- Job: hold the motor end of a ball screw on a measuring machine's horizontal axis, with its servo in line.
- Datum: the screw's shoulder, x = 0, load toward +x; screw axis at z = 0.
- Seat: stone at z = -32, the floor of a groove 90 mm wide. Threaded inserts go where you ask.
- Bearings: angular-contact pair, 28 mm outside, x = 0 to -16. Behind them are a 3 mm spacer and a nut, 18 mm across flats, already on the screw when the housing goes on.
- A cap presses on the outer rings; four M3 screws at y ±17, z ±13.
- Motor face at x = -84: 60 mm flange, 50 mm pilot, four M5 on a 70 mm circle.
- Coupling: 32 mm diameter, x = -67.5 to -31.5, clamped from above.
- The moving slide passes at z = +24, as far back as x = -50.
- Thrust: 1.4 kN steady, 4.2 kN peak.
- 300 a year.

Bearings and motor must share one line, so one block carries both: 6061 aluminium, milled, then stood on each end for the 28 mm seat and the 50 mm pilot.

The bearing wall stops at z = +21, 3 mm under the passing slide. The motor's wall lies behind x = -74, out of the slide's reach, and can rise to 31 mm to take the upper motor screws. Between them the block is open above, so a key reaches the coupling, which has at least 2 mm of room all round.

The front face stands 0.2 mm behind the bearings, so the cap nips the rings and not the housing. Behind them a 23 mm bore leaves a 2.5 mm shoulder and lets the nut through, which is 20.8 mm over its corners.

Four M6 screws hold it down, 32 mm either side of the axis. A peak of 4.2 kN at 32 mm height tips it with 134 N m, at most about 1.1 kN on a screw.

The model, in CadQuery:

```python
"""Drive housing."""

import math
import cadquery as cq

PITCH = {3: 0.5, 5: 0.8}
CLEARANCE = {6: 6.6}
COUNTERBORE = {6: 11}
DRILL_POINT = 140
LEAD_IN = 0.5

fixed = (12, 28, 8)  # bore, outside, width of the angular-contact bearings
height = 32  # of the axis over the seat
crest = 21  # of the housings over the axis
width = 80
bolt = 6
length = 84  # of the housing
flange, pilot, bolt_circle, motor_screw = 60, 50, 70, 5
coupling = (32, 36)  # diameter, length
SPACER = 3
MOTOR_WALL = 10
CAP_NIP = 0.2
MOTOR_FLANGE = 7


def block(x0, x1, y0, y1, z0, z1):
    return cq.Workplane("XY", origin=(x0, y0, z0)).box(x1 - x0, y1 - y0, z1 - z0, centered=False)


def turned(profile):
    """A solid turned about the x axis, from points (x, radius)."""
    return cq.Workplane("XY").polyline(profile).close().revolve(360, (0, 0, 0), (1, 0, 0))


def tapped(way, d, depth):
    """A drilled hole that ends in the drill's point."""
    core = (d - PITCH[d]) / 2
    deep = depth + 2 * PITCH[d]
    tip = deep + core / math.tan(math.radians(DRILL_POINT / 2))
    return turned([
        (0, 0),
        (0, d / 2),
        (way * depth, d / 2),
        (way * depth, core),
        (way * deep, core),
        (way * tip, 0),
    ])


half, back, seat = width / 2, -length, 2 * fixed[2]
ledge, room = 15 - height, coupling[0] / 2 + 2

part = (
    block(back, -CAP_NIP, -half, half, -height, ledge + bolt + 1)
    .union(block(-seat - SPACER, -CAP_NIP, -half, half, -height, crest))
    .union(block(back, back + MOTOR_WALL, -half, half, -height, max(flange / 2 + 1, crest)))
)
part = part.cut(block(back + MOTOR_WALL, -seat - SPACER, -room, room, -room, 0).edges("|Z").fillet(8.2))

# Bearing seat with a lead-in at its mouth
part = part.cut(turned([
    (-CAP_NIP, 0),
    (-CAP_NIP, fixed[1] / 2 + LEAD_IN),
    (-CAP_NIP - LEAD_IN, fixed[1] / 2),
    (-seat, fixed[1] / 2),
    (-seat, (fixed[1] - 5) / 2),
    (-seat - SPACER - 6, (fixed[1] - 5) / 2),
    (-seat - SPACER - 6, 0),
]))

# Motor pilot with a lead-in at its mouth
part = part.cut(turned([
    (back, 0),
    (back, pilot / 2 + LEAD_IN),
    (back + LEAD_IN, pilot / 2),
    (back + 4, pilot / 2),
    (back + 4, room - 1),
    (back + MOTOR_WALL + 6, room - 1),
    (back + MOTOR_WALL + 6, 0),
]))

# Housing screws
part = (
    cq.Workplane("XY", origin=(0, 0, ledge + bolt + 1))
    .add(part.val())
    .pushPoints([(x, side * (half - bolt - 2)) for x in (-30, MOTOR_WALL + 12 - length) for side in (-1, 1)])
    .cboreHole(CLEARANCE[bolt], COUNTERBORE[bolt], bolt + 1)
)

# Cap screws
cap_hole = tapped(-1, 3, 8)
for i in (-1, 1):
    for j in (-1, 1):
        part = part.cut(cap_hole.translate((-CAP_NIP, i * (fixed[1] / 2 + 3), j * (crest - 8))))

# Motor screws: the upper two pass through the wall, the lower two are blind
reach = bolt_circle / 2 * math.cos(math.radians(45))
part = part.cut(
    cq.Workplane("YZ", origin=(back, 0, 0))
    .pushPoints([(-reach, reach), (reach, reach)])
    .circle(motor_screw / 2)
    .extrude(MOTOR_WALL)
)
motor_hole = tapped(1, motor_screw, math.ceil(16 - MOTOR_FLANGE + 1.5 * PITCH[motor_screw]))
for side in (-1, 1):
    part = part.cut(motor_hole.translate((back, side * reach, -reach)))

result = part
```
